A hand lever is wanted that swings a worm's sleeve through 100° to engage or free it. It also acts as the stop that sets the worm's depth.

Take the spot face on the sleeve as datum, with the lever standing square to it. The spot face is 13 mm across and has an M8 thread 11 mm deep. To one side of the lever lies the sleeve's flange: its flat face is parallel to the lever, 7 mm from the lever's axis, and reaches 16.5 mm out from the spot face. At the outer end goes a bought 20 mm ball knob with an M6 thread 11 mm deep; the centre of its ball is 8 mm beyond its flat seat.

When the worm is engaged, the lever's side rests against a fixed 18 mm post. The post's axis is square to the lever, 29 mm out from the spot face and 15 mm to the side. The ball must not touch the post.

Allow for 100 N at the knob and for oily hands. The lever must be tightened with a spanner. 600 a year.

The post fixes the shank: 15 − 9 = 6 mm from the axis to the contact, so bright 12 mm C45 bar serves without turning that surface. It also fits the spot face.

The shank is 34 mm long, which puts the ball's centre at 42 mm. From there to the post's axis is √(13² + 15²) = 19.8 mm, against radii of 10 + 9, so the ball passes with 0.8 mm to spare. The knob stays close to the post, but a longer lever is not needed.

Both ends are threaded with a relief at the shoulder, so the shank seats fully. The M8 relief, 6.25 mm in diameter, is the weakest place: 100 N × 42 mm gives about 175 MPa, within C45's strength. Two flats 10 mm apart take the spanner. They lie 17 to 25 mm from the spot face, past the flange and short of the post's contact at 29 mm. The head of a 10 mm open spanner is about 22 mm wide, so it needs 11 mm from the axis; beside the flange it would have only 7 mm and couldn't be turned far enough to tighten the lever. The post's near side is 29 − 9 = 20 mm from the spot face, in the spanner's way, so the lever is tightened with the worm freed, when it stands clear of the post. The lever is blackened.

The part in build123d (millimetres):

```python
"""Lever."""

from build123d import *

EDGE = 0.5
FLATS_Z = (17, 25)  # past the sleeve's flange, short of the post's contact
LEVER_L = 34
LEVER_D = 12
LEVER_M = 8
CUT = Mode.SUBTRACT


def steps(start, *lands, edge=EDGE, bore=False):
    """A turned line of (diameter, z). A land is (d, end) or, tapered, (d, d at its end, end); outer corners are chamfered."""
    way, line = (-1 if bore else 1), []
    for k, (*d, end) in enumerate(lands):
        a, b = d[0], d[-1]
        rise = way * (a - lands[k - 1][-2]) if k else 99
        fall = way * (b - lands[k + 1][0]) if k + 1 < len(lands) else 99
        c0, c1, slope = min(edge, rise / 4), min(edge, fall / 4), (b - a) / (end - start)
        line += [(a - 2 * way * c0, start), (a + slope * c0, start + c0)] if c0 > 0.1 else [(a, start)] * (abs(rise) > 1e-6)
        line += [(b - slope * c1, end - c1), (b - 2 * way * c1, end)] if c1 > 0.1 else [(b, end)]
        start = end
    return line


def half(line, blends=()):
    """The half section through points (diameter, z); blends are (number of the point, radius)."""
    with BuildSketch(Plane.XZ) as section:
        with BuildLine():
            Polyline([(d / 2, z) for d, z in line], close=True)
        make_face()
        for k, radius in blends:
            fillet(section.vertices().sort_by_distance((line[k][0] / 2, line[k][1], 0))[0], radius)
    return section.sketch


class Turned:
    """A round blank. Grooves are (d, from, to); outside threads are (d, pitch, from, to)."""
    def __init__(self, outside, inside=(), grooves=(), threads=()):
        self.outside, self.inside, self.grooves, self.threads = outside, inside, grooves, threads

    def section(self):
        inside = self.inside or [(0, self.outside[0][1]), (0, self.outside[-1][1])]
        face = half(self.outside + inside[::-1])
        for d, a, b in self.grooves:
            face -= half([(d, a), (d + 12, a), (d + 12, b), (d, b)])
        return face


PITCH = {3: 0.5, 4: 0.7, 5: 0.8, 6: 1, 8: 1.25, 10: 1.5, 12: 1.75, 14: 2, 16: 2}


def flats(across):
    return [Pos(0, side * (across / 2 + 5), FLATS_Z[0]) * Pos(-20, -5) * Solid.make_box(40, 10, FLATS_Z[1] - FLATS_Z[0]) for side in (-1, 1)]


def lever_blank(m, d, length):
    stud, pitch = m + 2, PITCH[m]
    return Turned(steps(-stud, (m, 0), (d, length), (6, length + 10)), grooves=[(m - 1.4 * pitch, -2, 0), (4.6, length, length + 1.6)],
                  threads=[(m, pitch, -stud, -2), (6, 1, length + 1.6, length + 10)])


LEVER = lever_blank(LEVER_M, LEVER_D, LEVER_L)
blank = LEVER
across = LEVER_D - 2

with BuildPart() as piece:
    revolve(blank.section())
    add(flats(across), mode=CUT)

result = piece.part
```
